Two of these cards, with a 0.5 mm layer between them, carry the heating wire of a power resistor. Datum: card centre, x across, y along.

- Wire: 0.35 mm, bare, wound taut round the pair, 47 wide, at a pitch of 0.88 over y = ±76.6. It runs near 400 °C.
- Between the cards lie other bare wires, up to 850 V from the winding.
- Rivets: 2 mm tubular, at x = ±21.5, y = ±86 and ±91. They also hold metal terminals that reach in to x = ±10.5 between y = ±83 and ±94. Welding electrodes reach the terminals' inner parts from both faces.
- End supports: 1 mm thick, outer faces at y = ±102, with slots from x = ±20.4 outwards.
- Room: 52 wide, 204 long, filled with quartz sand after winding.
- A pull of 89 N along y can come through one pair of rivets.

We need 40,000 a year.

Bare wire at 400 °C and 850 V leaves mica or ceramic. Mica sheet can be had thin and is simply blanked, with outline and rivet holes in one stroke of a hardened die. At 0.7 mm it parts the winding from the wires inside.

The card is 50 x 204 mm, with a neck 47 wide for the winding. The neck is 158 long, so its shoulders stay about 2.3 mm clear of the end turns. Its edges are plain: teeth in the gaps between turns would be narrower than the sheet is thick, and would break.

A bay 36 wide and 19 deep in each end lets the electrodes reach the terminals from both sides. It leaves legs 7 wide, with the 2.2 mm rivet holes on their centre lines, 3.5 mm from either edge. Over the last millimetre the legs narrow to tips 4.5 wide, which enter the slots of the end supports.

The model, in FreeCAD:

```python
"""Carrier card."""

import FreeCAD as App
import Part
from FreeCAD import Vector

LENGTH = 216  # of the resistor's case, which has a seal and a plate in each end
SEAL_T = 5  # depth of each of these seals
PLATE_T = 1
MICA_R = 0.5
BOX_L = LENGTH - 2 * (SEAL_T + PLATE_T)
CARD_W, CARD_T = 50, 0.7
NECK_W, NECK_L = 47, 158  # the cards' wound middle: the taut turns bed into its edges, and the sand fixes them
BAY_W, BAY_L = 36, 19  # between the legs, where the electrodes reach the welds from both sides
TENON_X = 20.5
RIVET_HOLE = 2.2
RIVET_X, RIVET_PITCH = 21.5, 5
BAY_Y = BOX_L / 2 - BAY_L
BRIDGE_L = 11
BRIDGE_Y = BAY_Y + BRIDGE_L / 2
RIVETS = [(i * RIVET_X, j * BRIDGE_Y + k * RIVET_PITCH / 2) for i in (-1, 1) for j in (-1, 1) for k in (-1, 1)]


def cutter(width, length, x, y, radius=0):
    """A block centred on x, y that passes right through the card."""
    block = Part.makeBox(width, length, 3 * CARD_T, Vector(x - width / 2, y - length / 2, -CARD_T))
    if radius:
        block = block.makeFillet(radius, [e for e in block.Edges if e.BoundBox.ZLength > CARD_T])
    return block


cutters = []
for side in (-1, 1):
    cutters.append(cutter(BAY_W, 2 * BAY_L, 0, side * BOX_L / 2, MICA_R))
    cutters.append(cutter(2 * TENON_X, 2 * PLATE_T, 0, side * BOX_L / 2))
    cutters.append(cutter(2 * CARD_W - NECK_W, NECK_L, side * CARD_W, 0, MICA_R))
for x, y in RIVETS:
    cutters.append(Part.makeCylinder(RIVET_HOLE / 2, 3 * CARD_T, Vector(x, y, -CARD_T)))

card = Part.makeBox(CARD_W, BOX_L, CARD_T, Vector(-CARD_W / 2, -BOX_L / 2, 0))
for tool in cutters:
    card = card.cut(tool)

result = card.removeSplitter()
Part.show(result)
```
